A linear axis finds its home position with a small proximity switch, and this piece holds the switch's sleeve below the left end stop, parallel to the travel. Measured ahead of the beam's face and down from the rail's middle, the sleeve's axis is at 17 and 51; the sleeve has a 10.04 mm nose behind a 13 mm collar. The stop ends 40 down and offers an M4 thread at 7.5 and 33, in a pocket 9.2 wide and 4 deep in its left face; the pocket is centred on the thread, starts 28.4 down with 3.1 mm corners and is open at the bottom. The load is only the switch and a spanner's twist on its lock nut, and 200 are needed a year.

One screw alone would let the bracket swing and shift the home position. I therefore shape its upper end as a 9 mm tab that fits the stop's pocket with 0.1 mm of play on each side, so the pocket's walls take the twist and a single M4 is enough.

The thickness is 4 mm, which brings the tab flush with the stop. Below the stop the outline widens into an eye 13 mm across, the same as the sleeve's collar, and the inner corners are rounded at 3.5 mm for the cutter.

The eye's bore is reamed to 10 mm, so the sleeve's nose presses in with 0.04 mm of grip and the collar seats on the face. I mill it from 6061-T6 flat bar; the load is small and the outline is simple to profile.

The part in FreeCAD (millimetres):

```python
"""Switch bracket."""

import math
import FreeCAD as App
import Part
from FreeCAD import Vector

RIGHT = Vector(1, 0, 0)
EDGE = 0.5  # lead-in at the mouth of the sleeve's bore


def rectangle(u0, u1, v0, v1, r=0):
    return [(u0, v0, r), (u1, v0, r), (u1, v1, r), (u0, v1, r)]


SWITCH_Y, SWITCH_Z = -17, -51  # the home switch's axis, from the beam's face and the rail
BUFFER_OFF = 33
BRACKET_SCREW_Y = -7.5
BRACKET_SCREW_D = 4.3
SLEEVE_D, EYE_L = 13, 4
SLEEVE_NOSE_D = 10
TAB_HALF = 4.5
TAB_R = 3
TAB_FRONT, TAB_REAR, TAB_TOP = BRACKET_SCREW_Y - TAB_HALF, BRACKET_SCREW_Y + TAB_HALF, TAB_HALF - BUFFER_OFF
EYE = rectangle(SWITCH_Y - SLEEVE_D / 2, SWITCH_Y + SLEEVE_D / 2, SWITCH_Z - SLEEVE_D / 2, SWITCH_Z + SLEEVE_D / 2, 6)
BRACKET_OUTLINE = [(TAB_REAR, TAB_TOP, TAB_R), (TAB_FRONT, TAB_TOP, TAB_R), (TAB_FRONT, EYE[3][1], 3.5), EYE[3], EYE[0], EYE[1],
                   (EYE[1][0], -48.5, 3.5), (TAB_REAR, -45, 2)]


def outline(corners):
    """A face on the YZ plane, with each corner rounded by its radius."""
    points = [Vector(0, u, v) for u, v, _ in corners]
    arcs = []
    for i, (_, _, r) in enumerate(corners):
        p = points[i]
        a = (points[i - 1] - p).normalize()
        b = (points[(i + 1) % len(points)] - p).normalize()
        half = a.getAngle(b) / 2
        t = r / math.tan(half)
        middle = p + (a + b).normalize() * (r / math.sin(half) - r)
        arcs.append((p + a * t, middle, p + b * t))
    edges = []
    for i, (start, middle, end) in enumerate(arcs):
        edges.append(Part.LineSegment(arcs[i - 1][2], start).toShape())
        edges.append(Part.Arc(start, middle, end).toShape())
    return Part.Face(Part.Wire(edges))


bracket = outline(BRACKET_OUTLINE).extrude(RIGHT * EYE_L)

# sleeve seat
bracket = bracket.cut(Part.makeCylinder(SLEEVE_NOSE_D / 2, EYE_L, Vector(0, SWITCH_Y, SWITCH_Z), RIGHT))
bracket = bracket.cut(Part.makeCone(SLEEVE_NOSE_D / 2, SLEEVE_NOSE_D / 2 + EDGE, EDGE,
                                    Vector(EYE_L - EDGE, SWITCH_Y, SWITCH_Z), RIGHT))

# bracket screw
bracket = bracket.cut(Part.makeCylinder(BRACKET_SCREW_D / 2, EYE_L, Vector(0, BRACKET_SCREW_Y, -BUFFER_OFF), RIGHT))

result = bracket
Part.show(result)
```
